Four keys on top of a robotic lawn mower are pressed by wet fingers and hosed down, and this one part must pass each press to a switch while it keeps water out of the key holes. Measured from the circuit board's face under the middle of the row, the 2.5 mm panel above begins at z 7.0 and has holes 14.6 mm across at x ±11 and ±33, and each switch wants its pressing face to wait at z 5.3 over its centre. A display's window ends 13 mm to one side of the row, posts 6.5 mm across stand on the other side at (±50, 12), and the yearly need is 60,000.

One soft piece that is key, spring and seal together saves four loose caps and their seals. Silicone stays supple in frost and sun, and compression moulding forms the part in one shot.

The base is a box, 90 x 20 mm, open toward the board, with a skirt 1.6 mm thick. It is 7.8 mm high in a space of 7.0 mm, so board and panel squeeze it by 0.8 mm and it seals without glue. The roof is a 1.2 mm membrane that bends under a finger and brings the key back.

Each key is 13.8 mm across at the top and 14.1 mm at its foot, so it moves freely in the 14.6 mm hole. Once the base is squeezed, it stands 1.5 mm above the panel, where a finger finds it, and the 5 mm plunger under it waits 5.3 mm above the board.

The squeeze decides how high both are moulded. The roof is drawn 0.4 mm into the panel, which pushes it down by that much, and key and plunger go with it. Moulded at its working height, the plunger would wait at 4.9 mm instead of 5.3 mm and could hold its switch down, and the key would stand only 1.1 mm above the panel. So both are drawn 0.4 mm higher: the plunger's end 5.7 mm above the board, and the key's top 1.9 mm above the panel.

The part in build123d (millimetres):

```python
"""Keypad, drawn unsqueezed. The circuit board's face lies at z 0.5, so heights here are 0.5 more than those measured from it."""

import math
from build123d import *

THIN_WALL = 2.5
PCB = 1.6
HOOD_Z = 10
KEY_BOARD_Z = -1.1
KEYS = 4
KEY_PITCH = 22
KEY = 14
ON_BASE = (Align.CENTER, Align.CENTER, Align.MIN)


def lean(height, draft):
    return abs(height) * math.tan(math.radians(draft))


def both_sides(half):
    """A +x half, and its mirror image back to the start."""
    return [*half, *((-p[0], *p[1:]) for p in reversed(half) if p[0])]


def moved(corners, x=0, y=0):
    return [(p[0] + x, p[1] + y, *p[2:]) for p in corners]


def oblong(width, length, radius=0, x=0, y=0):
    return moved(both_sides([(width / 2, -length / 2, radius), (width / 2, length / 2, radius)]), x, y)


def row_of(pitch, count):
    return [pitch * (k - (count - 1) / 2) for k in range(count)]


def headings(corners):
    """The corners as points, the way from each to the next, and the turn at each."""
    points = [Vector(c[0], c[1]) for c in corners]
    ways = [(b - a).normalized() for a, b in zip(points, points[1:] + points[:1])]
    return points, ways, [math.atan2(ways[k - 1].cross(way).Z, ways[k - 1].dot(way)) for k, way in enumerate(ways)]


def shrunk(corners, inset):
    """Corners (x, y, radius), anticlockwise and inset smaller all round."""
    points, ways, turns = headings(corners)
    if sum(a.cross(b).Z for a, b in zip(points, points[1:] + points[:1])) < 0:
        return shrunk(corners[::-1], inset)
    points = [p + Vector(0, 0, 1).cross(ways[k - 1] + ways[k]) * (inset / (1 + math.cos(turns[k]))) for k, p in enumerate(points)]
    return [(p.X, p.Y, max(c[2] - inset * math.copysign(1, t), 0.4) if len(c) > 2 and c[2] else 0) for p, c, t in zip(points, corners, turns)]


def outline(corners, z=0, inset=0, plane=Plane.XY):
    """The sketch through corners (x, y, radius), drawn inset smaller all round, z above its plane."""
    corners = shrunk(corners, inset)
    points, ways, turns = headings(corners)
    reach = [c[2] * math.tan(abs(t) / 2) for c, t in zip(corners, turns)]
    room = [min(1, 0.98 * (points[k] - points[k - 1]).length / max(reach[k] + reach[k - 1], 1e-9)) for k in range(len(points))]
    reach = [r * min(room[k], room[(k + 1) % len(room)]) for k, r in enumerate(reach)]
    edges = []
    for k, p in enumerate(points):
        edges.append(Edge.make_line(points[k - 1] + ways[k - 1] * reach[k - 1], p - ways[k - 1] * reach[k]))
        if reach[k]:
            edges.append(Edge.make_tangent_arc(p - ways[k - 1] * reach[k], ways[k - 1], p + ways[k] * reach[k]))
    return plane.offset(z) * Face(Wire(edges))


def prism(corners, z0, z1, draft=1, inset=0, mode=Mode.ADD, plane=Plane.XY):
    """An outline at z0, carried to z1; it narrows on the way by the draft."""
    loft([outline(corners, z0, inset, plane), outline(corners, z1, inset + lean(z1 - z0, draft), plane)], ruled=True, mode=mode)


def pocket(corners, z0, z1, draft=1, inset=0, plane=Plane.XY):
    prism(corners, z0, z1, draft, inset, Mode.SUBTRACT, plane)


def bosses(spots, d, tip, root, draft=1, mode=Mode.ADD, plane=Plane.XY):
    """Round bosses, d across at the tip and wider toward the root."""
    with Locations(*[plane.location * Pos(x, y, tip) * Rot(180 * (root < tip), 0, 0) for x, y in spots]):
        if draft:
            Cone(d / 2, d / 2 + lean(root - tip, draft), abs(root - tip), align=ON_BASE, mode=mode)
        else:
            Cylinder(d / 2, abs(root - tip), align=ON_BASE, mode=mode)


keys, under, board = [(x, 0) for x in row_of(KEY_PITCH, KEYS)], HOOD_Z - THIN_WALL, KEY_BOARD_Z + PCB
with BuildPart() as keypad:
    prism(oblong(KEYS * KEY_PITCH + 2, KEY + 6, 4), board - 0.4, under + 0.4, 2)
    pocket(oblong(KEYS * KEY_PITCH + 2, KEY + 6, 4), board - 0.4, under - 0.8, 2, 1.6)
    # The panel pushes the roof down 0.4, so keys and plungers are drawn that much higher than they wait
    bosses(keys, KEY - 0.2, HOOD_Z + 1.9, under, 2)
    bosses(keys, 5, board + 5.7, under - 0.5, 5)

result = keypad.part
```
